A leg of a gait trainer swings through 40 degrees on this part, up to 30 times a minute.

Along the axis, from the outer bearing's outer face:
- 0 to 14: ball bearing 6204, bore 20
- 23 to 84: the leg's hub, bore 20, with a key 6 × 6 × 40 centred at 53
- 93 to 107: second 6204
- 107 to 114: tab washer and lock nut KM4, M20 × 1
- loose rings, 8.7 long, lie in both gaps and leave 0.3 free in each

The part and the outer bearing are fitted first. The hub, and then the inner bearing, slide on from the nut's end. The nut sets the bearings' play. The inner bearing takes an estimated 6.1 kN.

At the outer end, the part may touch only the bearing's inner ring, which is 28.6 mm across. Two per machine, 600 a year.

The order of fitting decides the diameters. Only the outer bearing may sit tight, so its 14 mm seat is 20.01 mm. The rest, which hub and inner bearing must pass, is 19.98 mm. A head 27 mm across and 4 mm thick holds the outer bearing's inner ring and clears the outer one.

The highest bending is at the hub's inner face, 16 mm from the bearing's middle: 6.1 kN × 16 mm / 785 mm³ = 124 MPa. C45 carries that without hardening.

The keyway is 3.5 mm deep and lies wholly inside the hub, away from that section. The nut's end has 6.5 mm of M20 × 1 thread, a relief of 18.4 mm, and a slot 4.2 mm wide for the washer's tab, so that the nut cannot work loose as the leg swings.

Seats and thread are turned in one holding so that they run true. The slots are milled, and the seats are ground last.

The part in build123d (millimetres):

```python
"""Hip shaft, along z. The nut's end is z = 0; the outer bearing's outer face is at z = 114.5, against the head."""

from build123d import *

LEAD_IN = 0.5
KEY = 6
KEY_SINK = 3.5
SHAFT_D = 20
PLATE_T, DRIVE_X, CHEEK_X = 8, 281, 210  # the plates that carry the outer and the inner bearing: their thickness, and their inner faces from the machine's middle
DRIVE_OUT = DRIVE_X + PLATE_T
BEARING_W = 14
RING_D = 27
SLIDING_SEAT, PRESS_SEAT = SHAFT_D - 0.02, SHAFT_D + 0.01  # f6 and k5
HIP_THREAD = 6.5
HIP_RELIEF = 2
HIP_HEAD = 4
TAB_SLOT = 4.2
TAB_SINK = 1.5
TAB_SLOT_L = 11
HIP_SHAFT_END = CHEEK_X - BEARING_W - HIP_THREAD - HIP_RELIEF / 2
HIP_SHAFT_L = DRIVE_OUT + BEARING_W - HIP_SHAFT_END
HIP_KEY_X, HIP_KEY = 250, (KEY, KEY, 40)


def half_section(outside, inside=(), edge=LEAD_IN):
    """Half a turned piece: outside and inside are steps (diameter, length) from z = 0; its ends are chamfered."""
    def wall(steps, inward):
        points, z = [], 0
        for diameter, length in steps:
            points += [(diameter / 2, z), (diameter / 2, z + length)]
            z += length
        (first, _), (last, _) = points[0], points[-1]
        start = [(first - inward, 0), (first, edge)] if edge and first else [points[0]]
        end = [(last, z - edge), (last - inward, z)] if edge and last else [points[-1]]
        return start + points[1:-1] + end

    with BuildSketch(Plane.XZ) as half:
        Polygon(*wall(outside, edge), *wall(inside or [(0, sum(length for _, length in outside))], -edge)[::-1], align=None)
    return half.sketch


def slot(plane, start, end, width):
    with BuildSketch(plane) as opening:
        SlotCenterPoint(((start[0] + end[0]) / 2, (start[1] + end[1]) / 2), end, width)
    return opening.sketch


def shaft_keyway(floor, middle, key):
    """For a round-ended key (width, height, length), on the +x side of a shaft along z."""
    width, high, length = key
    extrude(slot(Plane.YZ.offset(floor), (0, middle - (length - width) / 2), (0, middle + (length - width) / 2), width), high, mode=Mode.SUBTRACT)


seat = HIP_SHAFT_L - HIP_THREAD - HIP_RELIEF - BEARING_W
with BuildPart() as shaft:
    revolve(half_section([(SHAFT_D, HIP_THREAD), (18.4, HIP_RELIEF), (SLIDING_SEAT, seat), (PRESS_SEAT, BEARING_W), (RING_D, HIP_HEAD)]), Axis.Z)  # M20 x 1, then the seats for two 6204
    extrude(slot(Plane.YZ.offset(SHAFT_D / 2 - TAB_SINK), (0, 0), (0, TAB_SLOT_L - TAB_SLOT / 2), TAB_SLOT), TAB_SINK, mode=Mode.SUBTRACT)
    shaft_keyway(SHAFT_D / 2 - KEY_SINK, HIP_KEY_X - HIP_SHAFT_END, HIP_KEY)

result = shaft.part
```
